- Slides in the end of a belt-driven carriage and pulls one end of the toothed belt tight. Four per gantry, 400 a year.
- Datum: the back of the belt, z = 0, at the middle of the gripped length.
- Belt: 30 mm wide, gripped over 30 mm. Its cords run 0.9 mm below the datum.
- Toothed jaw under the belt: four M3 threads at x = ±17, y = ±10.5. A notch in each side, open outward from x = 13.8 and 14.1 mm long, can take the pull between z = −5.9 and −11.4.
- Carriage nest: 41 mm deep; 43.4 mm wide from z = 0.5 to 4.7, then 22.4 mm wide up to z = 14.74.
- A fixed floor lies at z = −12.26; it starts 18 mm in from the carriage's end. The beam's slot between is 38 mm wide.
- Tension screw: M6, at z = 7.74, turned from the carriage's end.
- Pull: up to 1.9 kN.

The screw pulls 8.7 mm above the belt's cords, so 1.9 kN makes a tilting moment of 16.5 N m. Left free, the slider would tip and bend its screw. I let it fill the height between the nest's roof and the floor with 0.1 mm of play in all, so those two faces take the moment.

It reaches the floor on two tabs, 3 mm thick and 14 mm long, which also fit the jaw's notches and keep the pull off the small M3 screws. Each tab takes 950 N about 8.6 mm below its root: 83 MPa, comfortable for 6061-T6. A small chamfer helps the tabs ride onto the floor.

A sole 4.5 mm thick spans the belt and carries four countersunk M3 that draw the jaw up. Above it a lug 22 mm wide holds the M6, its head sunk 6.5 mm. The steps all differ in width, so it is milled from bar, then tumbled and anodised.

The part in FreeCAD (millimetres):

```python
"""Tensioner. Its sole lies on the belt's back at z = 0, a tab on each side; the tension screw's head is toward -y."""

import math
import FreeCAD as App
import Part
from FreeCAD import Vector

RAIL_SEAT = 30
GUIDE_H = 30
BELT_PITCH = 5
BELT_BACK = 1.5
CORD_DEPTH = 0.57
TEETH = 40
PITCH_R = TEETH * BELT_PITCH / (2 * math.pi)
PULLEY_R = PITCH_R - CORD_DEPTH
AXIS_Z = 47.5
LEAD_IN = 0.5
PLATE_UNDER = 80.8
KEEL_W = 36.8
TUNNEL_W = 30.8
RISER_T = 8
RISER_Z = RAIL_SEAT + GUIDE_H
KEEL_Z = RISER_Z + RISER_T
LUG_W = 22
TENSION_Z = 88
TENSION_HEAD_DEPTH = 6.5
CLAMP_TEETH = 6
CLAMP_SCREW_X = 17
CLAMP_SCREW_Y = 10.5
SOLE_W = 43
SOLE_T = 4.5
TAB_L = 14
SLIDE_PLAY = 0.05  # the lug slides under the nest's roof and the tabs on the floor, so the belt cannot tilt the tensioner and bend its screw
NEST_TOP = 95
CLAMP_L = CLAMP_TEETH * BELT_PITCH
BELT_LAND = AXIS_Z + PULLEY_R
BELT_TOP = BELT_LAND + BELT_BACK
LUG_H, TAB_H = NEST_TOP - SLIDE_PLAY - BELT_TOP, BELT_TOP - KEEL_Z - SLIDE_PLAY
CLEAR = {3: 3.4, 4: 4.5, 5: 5.5, 6: 6.6, 8: 9}
SINK_D = {3: 6.9, 4: 9.2, 5: 11.4}
M6_SEAT_D = 11
SIDES = (1, -1)


def grid(across, along):
    return [(sx * across / 2, sy * along / 2) for sx in SIDES for sy in SIDES]


CLAMP_HOLES = grid(2 * CLAMP_SCREW_X, 2 * CLAMP_SCREW_Y)


def block(width, height, z=0):
    """A box of the clamp's length, centred in x and y, with its underside at z."""
    return Part.makeBox(width, CLAMP_L, height, Vector(-width / 2, -CLAMP_L / 2, z))


def tab(x):
    """A tab from x toward +x, with a lead-in at the foot of its +y end."""
    points = [
        Vector(x, -TAB_L / 2, 0),
        Vector(x, -TAB_L / 2, -TAB_H),
        Vector(x, TAB_L / 2 - LEAD_IN, -TAB_H),
        Vector(x, TAB_L / 2, -TAB_H + LEAD_IN),
        Vector(x, TAB_L / 2, 0),
    ]
    profile = Part.Face(Part.makePolygon(points + points[:1]))
    return profile.extrude(Vector((KEEL_W - TUNNEL_W) / 2, 0, 0))


flange_h = BELT_TOP + SOLE_T - PLATE_UNDER
slider = block(KEEL_W, SOLE_T).multiFuse([
    block(LUG_W, LUG_H),
    tab(-KEEL_W / 2),
    tab(TUNNEL_W / 2),
    block(SOLE_W, flange_h, SOLE_T - flange_h),
]).removeSplitter()

down = Vector(0, 0, -1)
hole_r, sink_r = CLEAR[3] / 2, SINK_D[3] / 2
for x, y in CLAMP_HOLES:
    top = Vector(x, y, SOLE_T)
    slider = slider.cut(Part.makeCylinder(hole_r, SOLE_T, top, down))
    slider = slider.cut(Part.makeCone(sink_r, hole_r, sink_r - hole_r, top, down))

head = Vector(0, -CLAMP_L / 2, TENSION_Z - BELT_TOP)
inward = Vector(0, 1, 0)
slider = slider.cut(Part.makeCylinder(CLEAR[6] / 2, CLAMP_L, head, inward))
slider = slider.cut(Part.makeCylinder(M6_SEAT_D / 2, TENSION_HEAD_DEPTH, head, inward))

result = slider.removeSplitter()
Part.show(result)
```
